- Turned by a handwheel, it drives a tailstock's quill 30 mm out and back. It stays in place itself.
- Datum: the face of a fixed bush that takes the thrust; forward is toward the quill.
- Quill: M6 × 1 left-hand thread, 12 mm long, from 1.9 to 13.9 mm ahead when in, and 30 mm further when out. Ahead of it a 6.4 mm bore is free up to 48.8 mm. A cup in the quill's end, 9 mm wide and 1.7 mm deep, begins 0.2 mm ahead when in.
- Bush: 6 mm bore, with a 0.3 mm chamfer at the datum. The barrel behind it ends 3 mm behind the datum, followed by a 0.5 mm washer; 0.2 mm of end play is wanted.
- Handwheel: 4 mm square hole through a 4 mm web, held by a thin M4 nut, 2.2 mm high.
- Load: 150 N of thrust, about 0.18 N m from the hand.
- Annual need: 1,200.

The thread has to reach the quill at full stroke. Forty millimetres ahead of the collar leave about 9 mm engaged there, one and a half diameters, and still stop short of the free bore's end.

An 8.5 mm collar, 1.5 mm thick, passes the thrust to the bush and fits in the quill's cup. On the bush that is about 7 MPa, easy at hand speed. Behind the collar a 5.97 mm journal runs 3.7 mm: barrel end, washer and 0.2 mm of play. Its shoulder stops the handwheel, so tightening the nut can't take up the play.

A 3.97 mm square, 2.9 mm long, drives the wheel, and an M4 stud beyond it takes the nut. At the 4.6 mm thread relief 150 N is only 9 MPa.

C45 gives a thread that lasts. Everything is turned from one bar, and only the square is milled.

The part in FreeCAD (millimetres):

```python
"""Feed screw. z = 0 is the collar's thrust face, which bears on the datum; z runs back, toward the handwheel."""

import FreeCAD as App
import Part
from FreeCAD import Vector

LEAD_IN = 0.5                   # chamfer on bores, seats and shaft ends
EDGE = 0.3                      # broken edge
RELIEF_W = 2
SPIGOT_L = 6
END_WALL = 2
BUSH_FLANGE_T = 1
FEED_D, FEED_L, FEED_COLLAR_D, FEED_COLLAR_L, FEED_RELIEF_D = 6, 40, 8.5, 1.5, 4.6    # M6 x 1 left-hand
FEED_JOURNAL_D = 5.97
WASHER_T = 0.5
END_PLAY = 0.2
WHEEL_T = 4.5
WHEEL_HUB_L = 5.5
WHEEL_L = WHEEL_HUB_L + WHEEL_T
SQUARE = 4
SQUARE_PLAY = 0.03
SQUARE_CORNER_D = 5.4
STUD_D = 4
STUD_L = 2.8
M4_RELIEF_D, M4_RELIEF_W = 3, 1.1


def rod(d, z0, z1, c0=EDGE, c1=EDGE):
    """The outside of a cylinder with a chamfer at each end; negative chamfers suit a bore."""
    return [(d - 2 * c0, z0)] * bool(c0) + [(d, z0 + abs(c0)), (d, z1 - abs(c1))] + [(d - 2 * c1, z1)] * bool(c1)


def half_section(outside):
    """The face that is revolved about Z. The profile runs toward +Z."""
    points = outside + [(0, outside[-1][1]), (0, outside[0][1])] + outside[:1]
    return Part.Face(Part.makePolygon([Vector(d / 2, 0, z) for d, z in points]))


WHEEL_SEAT_Z = BUSH_FLANGE_T + END_WALL + WASHER_T + END_PLAY
STUD_Z = WHEEL_SEAT_Z + WHEEL_L - SPIGOT_L
SQUARE_END, FEED_END = STUD_Z - M4_RELIEF_W, STUD_Z + STUD_L
FEED_TIP = -FEED_COLLAR_L - FEED_L
FEED_SCREW = [
    *rod(FEED_D, FEED_TIP, -FEED_COLLAR_L - RELIEF_W, (FEED_D - FEED_RELIEF_D) / 2, 0), *rod(FEED_RELIEF_D, -FEED_COLLAR_L - RELIEF_W, -FEED_COLLAR_L, 0, 0),
    *rod(FEED_COLLAR_D, -FEED_COLLAR_L, 0, EDGE, 0), *rod(FEED_JOURNAL_D, 0, WHEEL_SEAT_Z, 0, 0), *rod(SQUARE_CORNER_D, WHEEL_SEAT_Z, SQUARE_END, 0, EDGE),
    *rod(M4_RELIEF_D, SQUARE_END, STUD_Z, 0, 0), *rod(STUD_D, STUD_Z, FEED_END, 0, LEAD_IN)]

part = half_section(FEED_SCREW).revolve(Vector(0, 0, 0), Vector(0, 0, 1), 360)

side = SQUARE - SQUARE_PLAY
height = SQUARE_END - WHEEL_SEAT_Z
around = Part.makeCylinder(FEED_COLLAR_D / 2, height, Vector(0, 0, WHEEL_SEAT_Z))
square = Part.makeBox(side, side, height, Vector(-side / 2, -side / 2, WHEEL_SEAT_Z))
part = part.cut(around.cut(square))

result = part.removeSplitter()
Part.show(result)
```
